The piece closes the top of an air gripper's cylinder and carries the whole gripper from a stem. Measured up from its joint face, a cylinder spigot 29.94 mm across enters 9 mm, with an O-ring on its end. The 24.8 mm piston must stop at 9.2, and its 5.5 mm screw head stands 2.5 mm proud of the rim round a dish 19 mm across and 0.5 deep. On top, the stem's flange is 24 mm across, with a 9.98 mm pilot 1.5 long, four M2.5 screws and a 2.5 mm dowel, all at radius 8.8. Three M3 screws pass down at radius 17.7, and a 2.5 mm dowel stands 3 mm up from the body below at radius 19. The body below has three 20 mm flats, 20.7 from the axis, joined by 35 mm arcs, and a 4 mm switch slides in from above at radius 20.3. Air at up to 7 bar comes from an M5 fitting in a flat and must be throttled. A knock puts 7.2 N·m on the stem joint. Yearly need: 1,000.

Pressure lifts this cover with 0.7 × 707 mm² = 495 N, or 165 N on each M3 screw, which is light. Height is set by what must fit above the piston. I make it 17 mm, milled from 6061-T6 plate in two five-axis set-ups and anodised.

- The pocket is 30 mm across and 9.2 deep, and its flat roof is the piston's stop. A recess of 8 mm, 4 deep, clears the screw head by 1.5 mm.
- The stem's M2.5 holes are blind and leave 1.2 mm of roof, so they can't leak. The worst screw sees about 205 N from the knock.
- Air runs inward through a 1.8 mm passage that ends blind. A 0.5 mm hole drops from it through the roof, 8 mm from the axis. It is drilled from the open pocket, so it needs no plug.

CAD program (FreeCAD, mm):

```python
"""Adapter."""

import FreeCAD as App
import Part
from FreeCAD import Vector
from math import cos, radians, sin, sqrt

JAWS = (0, 120, 240)  # front, rear and left jaw, in degrees from the x axis
BETWEEN = (60, 180, 300)
PITCH = {2: 0.4, 2.5: 0.45, 3: 0.5, 4: 0.7, 5: 0.8}
CLEAR = {2.5: 2.7, 3: 3.4, 4: 4.5, 5: 5.5, 6: 6.6}
LEAD_IN = 0.3
EDGE = 0.2
FLAT_X, FLAT_W = 20.7, 20  # three flats, with an arc between each two
SIDE_R = 35
JAW_HOUSING_H = 15
CYLINDER_H = 19
ADAPTER_H = 17
SEAM_Z = JAW_HOUSING_H + CYLINDER_H
GROOVE_D = 4.2  # round slot for 4 mm cylinder switches
SWITCH_R = 20.3
SWITCH_ANGLE = 160
TOP_SCREW_R = 17.7
TOP_SCREW_SINK = 3.5
COUNTERBORE_D = 5.8  # for M3 socket heads
DOWEL_D, DOWEL_L, DOWEL_DEPTH = 2.5, 6, 3.2
DOWEL_TIGHT, DOWEL_FREE = DOWEL_D - 0.02, DOWEL_D + 0.02
TOP_DOWEL_R, TOP_DOWEL_ANGLE = 19, 30
PISTON_STROKE = 8.3
PISTON_H = 6.2
PISTON_CUP = 2.6
CARRIER_H = 16.3
PISTON_LOW_Z = JAW_HOUSING_H + CARRIER_H - PISTON_CUP
POCKET_D, POCKET_DEPTH = 30, PISTON_LOW_Z + PISTON_H + PISTON_STROKE - SEAM_Z
HEAD_ROOM_D, HEAD_ROOM = 8, 4  # in the adapter, for the piston's screw
STEM_D = 10
STEM_PILOT = 1.5
STEM_SCREW_R = 8.8
STEM_SCREW_ANGLES = (75, 165, 255, 345)
STEM_DOWEL_ANGLE = 300
STEM_SCREW_THREAD, STEM_SCREW_CORE = 5.8, 6.6  # blind, over the cylinder
OPEN_PORT_Z = 46.2
PORT_THREAD = 4.8
PORT_CORE = 6
AIR_D = 1.8
THROTTLE_D, THROTTLE_R = 0.5, 8  # a fixed throttle behind each port limits the jaws' speed at the stops; the upper one opens over the piston's dish
AIR_L = FLAT_X - THROTTLE_R + AIR_D / 2  # the upper port's passage ends blind, over its throttle
UP, DOWN = Vector(0, 0, 1), Vector(0, 0, -1)


def polar(r, angle, z=0):
    return Vector(r * cos(radians(angle)), r * sin(radians(angle)), z)


def turned(point, angle):
    return App.Rotation(UP, angle).multVec(point)


TOP_SCREWS = [polar(TOP_SCREW_R, a, ADAPTER_H) for a in BETWEEN]
TOP_DOWEL = polar(TOP_DOWEL_R, TOP_DOWEL_ANGLE)
SWITCH_GROOVE = polar(SWITCH_R, SWITCH_ANGLE, ADAPTER_H)
STEM_SCREWS = [polar(STEM_SCREW_R, a, ADAPTER_H) for a in STEM_SCREW_ANGLES]
STEM_DOWEL = polar(STEM_SCREW_R, STEM_DOWEL_ANGLE, ADAPTER_H)


def drill(point, into, d, depth, lead_in=0):
    hole = Part.makeCylinder(d / 2, depth, point, into)
    if lead_in:
        hole = hole.fuse(Part.makeCone(d / 2 + lead_in, d / 2, lead_in, point, into))
    return hole


def tap(point, into, size, thread, core):
    return drill(point, into, size - PITCH[size], core).fuse(drill(point, into, size, thread))


def ream(point, into, d, depth):
    return drill(point, into, round(d, 1) - 0.2, depth + 0.6).fuse(drill(point, into, d, depth, EDGE))


def three_sided(bulge_r):
    """The three flats, joined by arcs that bulge."""
    low, high = Vector(FLAT_X, -FLAT_W / 2, 0), Vector(FLAT_X, FLAT_W / 2, 0)
    edges = []
    for a in JAWS:
        start, end = turned(high, a), turned(low, a + 120)
        half_chord = (end - start).Length / 2
        rise = bulge_r - sqrt(bulge_r**2 - half_chord**2)
        middle = polar(((start + end) * 0.5).Length + rise, a + 60)
        edges.append(Part.LineSegment(turned(low, a), start).toShape())
        edges.append(Part.Arc(start, middle, end).toShape())
    return Part.Face(Part.Wire(edges))


def end_edges(part):
    return [e for e in part.Edges if abs(e.CenterOfMass.z - ADAPTER_H / 2) > ADAPTER_H / 4]


BOTTOM, TOP = Vector(0, 0, 0), Vector(0, 0, ADAPTER_H)
OPEN_PORT = polar(FLAT_X, JAWS[1], OPEN_PORT_Z - SEAM_Z)
INWARD = polar(-1, JAWS[1])
OPEN_THROTTLE = polar(THROTTLE_R, JAWS[1], POCKET_DEPTH)
OPEN_THROTTLE_L = OPEN_PORT_Z - SEAM_Z - POCKET_DEPTH

adapter = three_sided(SIDE_R).extrude(Vector(0, 0, ADAPTER_H))
adapter = adapter.makeChamfer(EDGE, end_edges(adapter))

holes = [
    drill(BOTTOM, UP, POCKET_D, POCKET_DEPTH, LEAD_IN),
    drill(BOTTOM, UP, HEAD_ROOM_D, POCKET_DEPTH + HEAD_ROOM),
    drill(TOP, DOWN, STEM_D, STEM_PILOT + LEAD_IN, LEAD_IN),
]
for p in STEM_SCREWS:
    holes.append(tap(p, DOWN, 2.5, STEM_SCREW_THREAD, STEM_SCREW_CORE))
holes.append(ream(STEM_DOWEL, DOWN, DOWEL_TIGHT, DOWEL_L / 2))
for p in TOP_SCREWS:
    holes.append(drill(p, DOWN, CLEAR[3], ADAPTER_H))
    holes.append(drill(p, DOWN, COUNTERBORE_D, TOP_SCREW_SINK))
holes += [
    drill(SWITCH_GROOVE, DOWN, GROOVE_D, ADAPTER_H),
    ream(TOP_DOWEL, UP, DOWEL_FREE, DOWEL_DEPTH),
    tap(OPEN_PORT, INWARD, 5, PORT_THREAD, PORT_CORE),
    drill(OPEN_PORT, INWARD, AIR_D, AIR_L),
    drill(OPEN_THROTTLE, UP, THROTTLE_D, OPEN_THROTTLE_L),
]
for hole in holes:
    adapter = adapter.cut(hole)

result = adapter.removeSplitter()
Part.show(result)
```
